Closes the tail of a glider's pressure hull at 10.1 MPa and carries everything behind it. x = 0 is the joint, aft positive; angles from starboard over the top.
- Hull socket: bore 248, 25.5 deep, opened to 250.4 for the first 10.3. Six radial M4 screws at x = -7, from 30°.
- Oil engine's deck: seats at x = -25; six M4 on radius 116.5, from 0°. Its gear fills radius 109 to x = -23, 103 to 15, 95 to 45, 90 to 78.
- Outer skin: eight M5 at x = 9, from 22.5°, on sleeve feet at radius 142.7; water must pass. As the skin slides on, the wings' tee nuts inside it pass both sides 139 from the middle plane, up to 30 above and below the centre line.
- Aft: eight 7/16-20 fittings, 19 across flats, six with half-inch piston seals; a central M16×1.5 oil fitting with a 17×2 O-ring.
- Two M6 anodes at 90° and 270°, and two M6 for a float ring at 0° and 180°, on radius 53.
- Instrument on an M6 foot: x = 9, top, height 138.
- Seawater; 30 a year.

A domed cap carries pressure mostly in compression, but sealed fittings need a flat face. I turn a cap with rounded shoulders and a flat end of about 122 mm diameter, in hard-anodised 6061-T6. The threads are masked, so that the anodes' studs touch bare metal and the joint's screws bond the hull to it.

The end is 26 mm thick. As a simply supported disc of 56 mm radius it bends with 58 MPa. The holes raise that several times, to an estimated 210 MPa at the ports, still to be tested.

The eight ports lie on a 46 mm radius. Six have a reamed 12.7 mm bore, 7 deep, ahead of the thread, cut in the same set-up so that seal and thread agree.

The spigot is 25 mm long. Its O-ring groove lies behind the screws, so the ring must cross the hull's screw holes; the socket's wider mouth lets it pass them unsqueezed, 0.5 mm clear.

A raised land of radius 142.7 takes the skin's screws. Four flats, 276 mm across, let water past, and the top one seats the instrument's foot.

The part in FreeCAD (millimetres):

```python
"""Aft end cap. x runs aft from the vehicle's nose tip, so the joint, x = 0 in the brief, lies at x = 1259 here; y is to starboard, z up."""

import math
import FreeCAD as App
import Part
from FreeCAD import Vector

AFT = Vector(1, 0, 0)
FORE = Vector(-1, 0, 0)
DOWN = Vector(0, 0, -1)
PITCHES = {4: 0.7, 5: 0.8, 6: 1}  # ISO coarse threads


def polar(radius, angle):
    return radius * math.cos(math.radians(angle)), radius * math.sin(math.radians(angle))


def circle_of(radius, count, first=0):
    return [polar(radius, first + 360 * k / count) for k in range(count)]


def drilled(at, way, d, depth, proud=0.6):
    """The solid that a plain hole takes out, from its mouth along way."""
    return Part.makeCylinder(d / 2, proud + depth, at - way * proud, way)


def tapped(at, way, screw, depth):
    """A blind thread, with a plain core hole under it."""
    pitch = PITCHES[screw]
    core = drilled(at, way, screw - pitch, depth + 2 * pitch, proud=0)
    return drilled(at, way, screw, depth).fuse(core)


def seal_bore(at, way, d, depth, mouth, sink_angle=60, proud=0.6):
    """A blind bore with a coned mouth."""
    flare = math.tan(math.radians(sink_angle / 2))
    sink = (mouth - d) / 2 / flare
    cone = Part.makeCone(mouth / 2 + proud * flare, d / 2, proud + sink, at - way * proud, way)
    return cone.fuse(drilled(at + way * sink, way, d, depth - sink, proud=0))


def outline(points):
    """The edges through points (x, r); (x, r, radius) is reached by an arc, clockwise if the radius is positive."""
    edges = []
    for a, b in zip(points, points[1:]):
        start, end = Vector(a[0], a[1], 0), Vector(b[0], b[1], 0)
        if len(b) == 3:
            radius = b[2]
            half = (end - start) * 0.5
            sagitta = abs(radius) - math.sqrt(radius ** 2 - half.Length ** 2)
            left = Vector(-half.y, half.x, 0).normalize()
            middle = start + half + left * math.copysign(sagitta, radius)
            edges.append(Part.Arc(start, middle, end).toShape())
        else:
            edges.append(Part.LineSegment(start, end).toShape())
    return edges


def round_piece(outside, inside):
    """The solid revolved about x: the outside and the bore, both listed from front to back."""
    bore = outline([outside[0], *inside])
    skin = outline([*outside, inside[-1]])
    section = Part.Face(Part.Wire(bore + skin[::-1]))
    return section.revolve(Vector(0, 0, 0), AFT, 360)


BODY_R = 150
PIN_SLEEVE = 6.5
CAP_SCREW_X = 1268
CAP_SCREW_R = 149.2
FAIRING_SCREW_ANGLES = [22.5 + 45 * k for k in range(8)]
SAIL_HOLE_X = 1268
HULL_R = 130
AFT_JOINT = 1259
LIP = 6
SPIGOT = 25
CAP_SPIGOT_WALL = 13
SPIGOT_PLAY = 0.09
STEP, STEP_END, TAPER_END = 1.2, 10.3, 14.5
GROOVE_START = 16
GROOVE_WIDTH = 4.8
GROOVE_DEPTH = 2.75
JOINT_SCREW_BACK, JOINT_SCREWS = 7, 6
PLATE_SCREW_R = 116.5
CAP_LAND_R, CAP_LAND_FRONT, CAP_LAND_END = CAP_SCREW_R - PIN_SLEEVE, CAP_SCREW_X - 6, CAP_SCREW_X + 6  # the aft fairing is screwed to this land
CAP_FLATS = 276  # across four flats on it, which pass the flood water, and the wings' tee nuts on the thickest wall
CAP_R, CAP_BLEND, CAP_KNUCKLE_X, CAP_ARC, CAP_INNER_ARC, CAP_FACE, CAP_FLOOR = 121, 8, 1296, 86, 55, 1378, 1352
PORT_THREAD = 11.11
PORT_CIRCLE = 46
SEAL_BORE_D, SEAL_BORE, SEAL_BORE_MOUTH = 12.7, 7, 13.7  # the half-inch bore for a connector's piston seal, ahead of its thread
FEED_THREAD, FEED_SEAL_D, FEED_SEAL_DEPTH = 16, 22, 1.5
ANODE_R = 53
ANODE_STUD = 8


def spigot(joint, radius, way):
    """From the tip to the shoulder's edge; way is 1 if it points aft."""
    r = radius - LIP - SPIGOT_PLAY
    steps = [(SPIGOT, r - 0.5), (SPIGOT - 1.5, r), (GROOVE_START + GROOVE_WIDTH, r), (GROOVE_START + GROOVE_WIDTH, r - GROOVE_DEPTH),
             (GROOVE_START, r - GROOVE_DEPTH), (GROOVE_START, r), (TAPER_END - 0.5, r), (STEP_END - 0.5, r + STEP), (0, r + STEP)]
    return [(joint + way * s, height) for s, height in steps]


JOINT_THREADS = [tapped(Vector(AFT_JOINT - JOINT_SCREW_BACK, *polar(HULL_R - LIP + STEP - SPIGOT_PLAY, a)), Vector(0, *polar(-1, a)), 4, 6.3)
                 for a in range(30, 360, 360 // JOINT_SCREWS)]
CAP_BORE_R = HULL_R - LIP - CAP_SPIGOT_WALL
END_CAP = [*spigot(AFT_JOINT, HULL_R, -1), (AFT_JOINT, HULL_R), (CAP_LAND_FRONT, HULL_R), (CAP_LAND_FRONT, CAP_LAND_R - 1), (CAP_LAND_FRONT + 1, CAP_LAND_R),
           (CAP_LAND_END - 1.5, CAP_LAND_R), (CAP_LAND_END, CAP_LAND_R - 0.8), (CAP_LAND_END, CAP_R + CAP_BLEND), (CAP_LAND_END + CAP_BLEND, CAP_R, -CAP_BLEND),
           (CAP_KNUCKLE_X, CAP_R), (CAP_FACE, CAP_R - CAP_ARC + math.sqrt(CAP_ARC ** 2 - (CAP_FACE - CAP_KNUCKLE_X) ** 2), CAP_ARC)]
END_CAP_BORE = [(AFT_JOINT - SPIGOT, CAP_BORE_R), (CAP_FLOOR - CAP_INNER_ARC, CAP_BORE_R), (CAP_FLOOR, CAP_BORE_R - CAP_INNER_ARC, CAP_INNER_ARC), (CAP_FLOOR, 0), (CAP_FACE, 0)]
DECK_THREADS = [tapped(Vector(AFT_JOINT - SPIGOT, *p), AFT, 4, 8.5) for p in circle_of(PLATE_SCREW_R, 6)]
PORT_PLACES = [Vector(CAP_FACE, *p) for p in circle_of(PORT_CIRCLE, 8, 22.5)]
THROUGH = CAP_FACE - CAP_FLOOR + 0.8
CAP_PORTS = [drilled(at, FORE, PORT_THREAD, THROUGH) for at in PORT_PLACES]
SEAL_BORES = [seal_bore(at, FORE, SEAL_BORE_D, SEAL_BORE, SEAL_BORE_MOUTH) for at in PORT_PLACES[:4] + PORT_PLACES[5:7]]
FEED_PORT = [drilled(Vector(CAP_FACE, 0, 0), FORE, FEED_THREAD, THROUGH)]
ANODE_HOLES = [tapped(Vector(CAP_FACE, *p), FORE, 6, ANODE_STUD + 1.5) for p in circle_of(ANODE_R, 2, 90)]
SAIL_FOOT = [tapped(Vector(SAIL_HOLE_X, 0, CAP_FLATS / 2), DOWN, 6, 12)]  # the conductivity sail stands on the upper flat, and plugs into its own connector
CARRIER_THREADS = [tapped(Vector(CAP_FACE, *p), FORE, 6, ANODE_STUD + 1.5) for p in circle_of(ANODE_R, 2)]
CAP_FACE_HOLES = FEED_PORT + ANODE_HOLES + CARRIER_THREADS
FAIRING_THREADS = [tapped(Vector(CAP_SCREW_X, *polar(CAP_LAND_R, a)), Vector(0, *polar(-1, a)), 5, 11) for a in FAIRING_SCREW_ANGLES]
CAP_RIM_HOLES = JOINT_THREADS + DECK_THREADS + SAIL_FOOT + FAIRING_THREADS

cap = round_piece(END_CAP, END_CAP_BORE)
cap = cap.cut(CAP_PORTS + CAP_FACE_HOLES + CAP_RIM_HOLES)
cap = cap.cut(SEAL_BORES)

# seat of the feed-through's O-ring
cap = cap.cut(Part.makeCylinder(FEED_SEAL_D / 2, FEED_SEAL_DEPTH, Vector(CAP_FACE, 0, 0), FORE))

length = CAP_KNUCKLE_X - AFT_JOINT
around = Part.makeCylinder(BODY_R, length, Vector(AFT_JOINT, 0, 0), AFT)
square = Part.makeBox(length, CAP_FLATS, CAP_FLATS, Vector(AFT_JOINT, -CAP_FLATS / 2, -CAP_FLATS / 2))
cap = cap.cut(around.cut(square))

result = cap.removeSplitter()
Part.show(result)
```
